The electronics frame of a 21 kg helicopter is also its landing gear. On each side an upright part carries the engine and rotor section above the electronics. Measure x from the mast, nose negative, and height from the ground.

- It lies flat against the frame's side plate and may share its footing at height 0.
- Behind that plate a rail has M4 threads at height 12, every 25 mm from x = -143 to 82. A cross bar has one at x = 25, height 98. The side plate has M3 threads at x = -118 and -68, height 98.
- Two bars, 20 wide and 12 high, end against it with M4 threads at x = -172 and 72, height 116. They carry the upper section.
- Each bar end presses down with 75 N in a hard landing and pulls up with 55 N in flight.
- Every gram counts against payload. 4 a year are needed.

All the fixings lie in one plane, so a flat plate does the job: 3 mm 6061-T6, cut by laser and painted. It needs no bends and no tooling.

The loads are small. The narrowest upright, 18 mm wide, sees 75 / (18 × 3) = 1.4 MPa of direct pressure. The bar end stands 13 mm off the upright's middle, which adds 75 × 13 × 6 / (3 × 18²) = 6.0 MPa of bending. The sum, 7.4 MPa, is far below the 240 MPa at which the alloy yields, so I can open up the middle. Two windows, 226 x 69 and 210 x 51 mm, take away 58% of the area and save about 210 g a plate. They leave a border with the ten rail holes below, and an 18 mm strip between them for the three holes at height 98. The uprights widen to 30 mm or more round the bar ends, where the load comes in.

The top is at 168 mm, above the bars, so that a closed rim joins the two uprights. Corners are rounded to 4 mm. All holes are clearance size, 4.5 and 3.4 mm, since the threads are in the neighbours.

The model, in CadQuery:

```python
"""Cage plate, drawn in x and height. The ground is at DECK_Z, so heights here are 790 more than in the brief."""

import cadquery as cq

CLEAR = {2.5: 2.9, 3: 3.4, 4: 4.5, 5: 5.5, 6: 6.6, 8: 9}  # clearance holes
DECK_Z = 790
PLATE = 3
FLOOR_RAIL_Z = 802
CROSS_BAR_Z = 888
CAGE_BAR_Z = 906
PACK_BAR_X = 25
CAGE_SCREW_X = [-143 + 25 * k for k in range(10)]
CAGE_TOP_SCREW_X = (-118, -68)
STRUT_X = (-172, 72)


def outline(corners, r):
    """A polygon with rounded corners."""
    return cq.Workplane("XY").polyline(corners).close().extrude(PLATE).edges("|Z").fillet(r)


def window(xs, ys, r):
    return outline([(xs[0], ys[0]), (xs[1], ys[0]), (xs[1], ys[1]), (xs[0], ys[1])], r)


def make_cage_plate():
    return (
        outline([(-168, DECK_Z), (100, DECK_Z), (90, 958), (-182, 958), (-182, 890), (-168, 870)], 4)
        .cut(window((-150, 76), (812, 881), 4))
        .cut(window((-152, 58), (899, 950), 4))
        .faces(">Z")
        .workplane(origin=(0, 0, PLATE))
        .pushPoints(
            [(x, FLOOR_RAIL_Z) for x in CAGE_SCREW_X]
            + [(x, CAGE_BAR_Z) for x in STRUT_X]
            + [(PACK_BAR_X, CROSS_BAR_Z)]
        )
        .hole(CLEAR[4])
        .faces(">Z")
        .workplane(origin=(0, 0, PLATE))
        .pushPoints([(x, CROSS_BAR_Z) for x in CAGE_TOP_SCREW_X])
        .hole(CLEAR[3])
    )


result = make_cage_plate()
```
